- Cover over the electronics of a 25 g toy quadcopter; first to touch down when it lands on its back.
- All sizes from the toy's centre axis and the ground it stands on.
- It sits at height 22.3 on a round wall of outer radius 18.8. Four gussets on the diagonals leave it a radius of 19.1.
- Two tabs with their tops at 21.5 carry screws, 1.4 x 5 mm, at x = ±11.8, y = 0. The heads bear at 20.6 and the screws point up.
- Inside, an aerial wire lies at height 24, 9.3 mm from the centre, and a foam block reaches 23.4.
- Outside, four propellers of 20.5 mm radius turn about axes 39.8 mm from the centre. Their tips run at 25.5.
- The packed toy may be 35 mm high.
- Yearly need: 200,000.

A landing on the back asks for a shape that spreads the blow, so the cover is a spherical cap of 30 mm radius with a 1 mm wall. Its top at 30.4 leaves 4.6 mm under the packing limit.

The propellers decide the edge. Their tips come to 39.8 - 20.5 = 19.3 mm from the centre. The rim is 19 mm in radius but ends below them. Above it a bevel draws the cover in and leaves the tips 1.6 mm. At their own height its radius is 16.5 mm.

Both screws come from below, so the outside stays closed. Two bosses reach down to the tabs at 21.5, with 1.1 mm holes 4.8 mm deep. The screws cut 4.1 mm of thread there and don't bottom.

I mould it in ABS, which takes a self-cut thread and a good surface. It parts under the rim, and the bosses widen upward by 1°, so it leaves a plain two-part mould.

The part in CadQuery (millimetres):

```python
"""Dome."""

import math
import cadquery as cq

DRAFT = 1
DOME_TOP, DOME_R = 30.4, 30
DOME_WALL = 1
RIM_R, RIM_Z, RIM_EDGE = 19, 22.3, 23.4
BROW_R, BROW_Z = 17.7, 24.8  # inner edge of the rim's bevel
RIM_ROUND = 0.4  # on both edges of that bevel
DOME_BOSS_X, DOME_BOSS_Z = 11.8, 21.5
PILOT_D = 1.1
BOSS_R = 1.4
PILOT_DEPTH = 4.8
FROM_BELOW = cq.Plane(origin=(0, 0, DOME_BOSS_Z), xDir=(1, 0, 0), normal=(0, 0, -1))


def lean(height):
    """What the draft takes over that height."""
    return height * math.tan(math.radians(DRAFT))


def level_edges(body, z):
    """The edges that lie at that height, shortest first."""

    def is_level(edge):
        box = edge.BoundingBox()
        return box.zmin > z - 0.01 and box.zmax < z + 0.01

    return sorted(body.edges().filter(is_level).vals(), key=lambda e: e.Length())


def dome_body(inset=0, floor=RIM_Z):
    """The solid dome, or the room that lies that far inside it."""
    radius, centre = DOME_R - inset, DOME_TOP - DOME_R
    brow = BROW_Z - inset
    foot = math.sqrt(radius**2 - (brow - centre) ** 2)
    half = math.asin(foot / radius) / 2
    return (
        cq.Workplane("XZ")
        .polyline(
            [
                (0, floor),
                (RIM_R - inset, floor),
                (RIM_R - inset - lean(RIM_EDGE - RIM_Z), RIM_EDGE - inset / 2),
                (BROW_R - inset / 3, brow),
                (foot, brow),
            ]
        )
        .threePointArc(
            (radius * math.sin(half), centre + radius * math.cos(half)),
            (0, centre + radius),
        )
        .close()
        .revolve(360, (0, 0, 0), (0, 1, 0))
    )


boss_points = [(-DOME_BOSS_X, 0), (DOME_BOSS_X, 0)]
boss = cq.Solid.makeCone(BOSS_R, BOSS_R + lean(7), 7)
bosses = (
    cq.Workplane("XY", origin=(0, 0, DOME_BOSS_Z))
    .pushPoints(boss_points)
    .eachpoint(lambda loc: boss.moved(loc), True)
)

dome = (
    dome_body()
    .cut(dome_body(DOME_WALL))
    .union(bosses)
    .intersect(dome_body(floor=DOME_BOSS_Z))
)
dome = dome.newObject([level_edges(dome, z)[-1] for z in (RIM_EDGE, BROW_Z)]).fillet(RIM_ROUND)
dome = (
    dome.copyWorkplane(cq.Workplane(FROM_BELOW))
    .pushPoints(boss_points)
    .cskHole(PILOT_D, PILOT_D + 0.3, 60, PILOT_DEPTH)
)

result = dome
```
